Each of a robot's three slides needs a small target that interrupts a light beam to mark its home position.

- The sensor is a fork 6 thick along the travel, with a gap 6 wide and 6 deep, open on one side. (All in mm.)
- The slide's end face carries two M3 threads, 10.5 and 17.5 sideways from the gap's middle, on a line 2 inside its open side.
- At the end of normal travel this face stands 11 from the fork; at the buffer, 9. A hard stop can squeeze the buffer by 7 more.
- Behind the fork is a pocket 7.5 across and at least 8 deep.
- The target must block the beam by the end of normal travel and never touch fork or pocket.
- No load but its own weight; speeds up to 600 mm/s.
- 900 a year, indoors.

Travel runs straight through the fork, so the target can be a narrow blade that passes on into the pocket if the buffer gives way. Only the buffer then takes the blow.

I make it an L from 1 mm DC01 sheet, 6 mm wide, laser-cut and bent once. The blade reaches 15 mm from the slide's face. At the end of normal travel it is 15 - 11 = 4 mm into the fork. With the buffer squeezed by 7 mm it enters the pocket by 7 mm, and the pocket is at least 8 mm deep.

In the 6 mm gap the 1 mm blade has 2.5 mm on each side, enough for loose holes and an imperfect bend. Its 6 mm width has less room: 1 mm to the gap's floor and 0.7 mm to the pocket's wall. The foot takes two M3 screws in 3.4 mm holes, 7 mm apart. They keep it from swinging round, but their play lets the blade shift by up to 0.2 + 10.5 x 0.4 / 7 = 0.8 mm, and it could then catch the pocket's rim. So the foot must be held parallel to the line of the two threads while the screws are tightened, which leaves a shift of only 0.2 mm. The inside bend radius equals the thickness. Zinc plating protects the cut edges.

The model, in build123d:

```python
"""Flag."""

from build123d import *

UP = (0, 0, 1)
CUT = Mode.SUBTRACT


def grid(us, vs):
    return [(u, v) for u in us for v in vs]


CLEAR = {2: 2.4, 3: 3.4, 4: 4.5, 5: 5.5, 6: 6.6, 8: 9}
FLAG_T, FLAG_W, FLAG_BLADE, FLAG_FOOT, FLAG_HOLES = 1, 6, 15, 21.5, (10.5, 17.5)


def spots(way, level, points, frame=Location()):
    """Places on the face that looks along way; points are its two other coordinates, in the order x, y, z."""
    k = [abs(c) for c in way].index(1)
    return [frame * Location(Plane((*p[:k], level, *p[k:]), z_dir=way)) for p in points]


def contour(points, mode=Mode.ADD):
    """A closed outline in the sketch; a third number rounds that corner."""
    face = Face(Wire.make_polygon([p[:2] for p in points]))
    for u, v, radius in (p for p in points if len(p) == 3):
        face = face.fillet_2d(radius, [face.vertices().sort_by_distance((u, v, 0))[0]])
    add(face, mode=mode)


def drill(places, d, depth):
    with Locations(*places):
        Cylinder(d / 2, depth, align=(Align.CENTER, Align.CENTER, Align.MAX), mode=CUT)


t = FLAG_T
with BuildPart() as flag:
    with BuildSketch(Plane.XZ):
        contour([(-t / 2, FLAG_BLADE), (-t / 2, 0, 2 * t), (FLAG_FOOT, 0), (FLAG_FOOT, t), (t / 2, t, t), (t / 2, FLAG_BLADE)])
    extrude(amount=FLAG_W / 2, both=True)
    drill(spots(UP, t, grid(FLAG_HOLES, [0])), CLEAR[3], t)

result = flag.part
```
